A ring-shaped coil inside a wheel needs a former: 3,200 turns of 0.05 mm wire, about 0.06 over the enamel. Origin at the coil's centre, z along the wheel's axis, mm.

Two steel cups, 0.5 thick, lie against the former at z = ±3. Their inner bends reach out to radius 13.2, the outer ones start at 17.2. The outer ones run into eight flat tabs in all, 8 wide, with their outer faces 18 from the axis and their edges out to radius 18.4, every 45° from 22.5° to x, so that there is a gap at x. The hub's wall stands round them at radius 20.7. Both cups have four 1.6 holes at radius 15.5, at 45° to x. A 0.8 board lies on the upper cup, with 1.7 holes in line with those, and 1.35 holes at x = 19, y = ±1.9 for two square pins, 0.8 x 0.8 x 3, that take the wire's ends. Past the board, the hub has four 1.6 holes, 3 deep.

Cups, board and hub must be centred on each other and turn as one. The pins get soldered. 200,000 a year.

The cups leave a ring from radius 13.2 to 17.2 and 6 mm wide, and the former fills it. With walls of 0.8 mm the groove is 3.2 x 4.4 mm, or 14 mm². The wire needs 3,200 x 0.06² = 11.5 mm² in square packing.

Glass-filled PBT is stiff at 0.8 mm and takes the short heat of soldering. It is moulded round the two pins, with two slides forming the groove.

Four 1.5 mm pegs do the centring and keying. On one side they are 0.5 mm long and end flush with the cup. On the other they are 3 mm long, pass cup and board, and enter the hub by 1.7 mm; their tips are chamfered.

The pins stand in 2.8 mm lugs. These stop 0.3 mm below the board, which leaves room to wrap the wire. A 1.2 mm slot between them lets both wire ends out of the groove.

The model, in FreeCAD:

```python
"""Bobbin."""

import math

import FreeCAD as App
import Part
from FreeCAD import Vector

SHOULDER_SPAN = 7
MAGNET_D = 24
ARMATURE_W = SHOULDER_SPAN
SHEET, BEND_R = 0.5, 0.3
KNEE = BEND_R + SHEET
AIR_GAP = 0.4
TOOTH_R = MAGNET_D / 2 + AIR_GAP
TAB_R = 18
PLATE_R = TAB_R - KNEE
PEG_D = 1.5
PEG_R = 15.5
PEG_ANGLE = 45
PEGS = 4
PEG_L = 3
BOBBIN_BORE_R, BOBBIN_R, BOBBIN_WALL = TOOTH_R + KNEE, PLATE_R, 0.8  # clear of the cups' bends
BOBBIN_W = ARMATURE_W - 2 * SHEET
COIL_W = BOBBIN_W - 2 * BOBBIN_WALL
LEAD_D = 0.3
LEAD_SLOT = 1.2
PIN_W, PIN_L, PIN_X, PIN_Y = 0.8, 3, 19, 1.9
LUG_D = 2.8  # the lugs are moulded round the pins
LUG_H = BOBBIN_WALL + SHEET - LEAD_D  # the wire is wrapped on the pins between lug and board
PIN_PLACES = [(PIN_X, -PIN_Y), (PIN_X, PIN_Y)]


def ring(outer_r, inner_r, width):
    base = Vector(0, 0, -width / 2)
    return Part.makeCylinder(outer_r, width, base).cut(Part.makeCylinder(inner_r, width, base))


core, flange_z = BOBBIN_BORE_R + BOBBIN_WALL, COIL_W / 2
coil = ring(BOBBIN_R, core, COIL_W)
bobbin = ring(BOBBIN_R, BOBBIN_BORE_R, BOBBIN_W).cut(coil)

# two lugs for the pins
lug_w = 2 * PIN_Y + LUG_D / 2
lugs = [Part.makeBox(PIN_X - PEG_R, lug_w, BOBBIN_WALL, Vector(PEG_R, -lug_w / 2, flange_z))]
lugs += [Part.makeCylinder(LUG_D / 2, LUG_H, Vector(x, y, flange_z)) for x, y in PIN_PLACES]
bobbin = bobbin.multiFuse(lugs)
for x, y in PIN_PLACES:
    corner = Vector(x - PIN_W / 2, y - PIN_W / 2, flange_z)
    bobbin = bobbin.cut(Part.makeBox(PIN_W, PIN_W, PIN_L, corner))

# the wire's ends leave between them
bobbin = bobbin.cut(
    Part.makeBox(BOBBIN_R, LEAD_SLOT, LUG_H, Vector(core, -LEAD_SLOT / 2, flange_z))
)

pegs = []
for z, length in ((-ARMATURE_W / 2, SHEET), (BOBBIN_W / 2, PEG_L)):
    for i in range(PEGS):
        angle = math.radians(PEG_ANGLE + i * 360 / PEGS)
        centre = Vector(PEG_R * math.cos(angle), PEG_R * math.sin(angle), z)
        pegs.append(Part.makeCylinder(PEG_D / 2, length, centre))
bobbin = bobbin.multiFuse(pegs).removeSplitter()

peg_top = BOBBIN_W / 2 + PEG_L
tip_edges = [e for e in bobbin.Edges if e.BoundBox.ZMin > peg_top - 0.01]
result = bobbin.makeChamfer(LEAD_D, tip_edges)
Part.show(result)
```
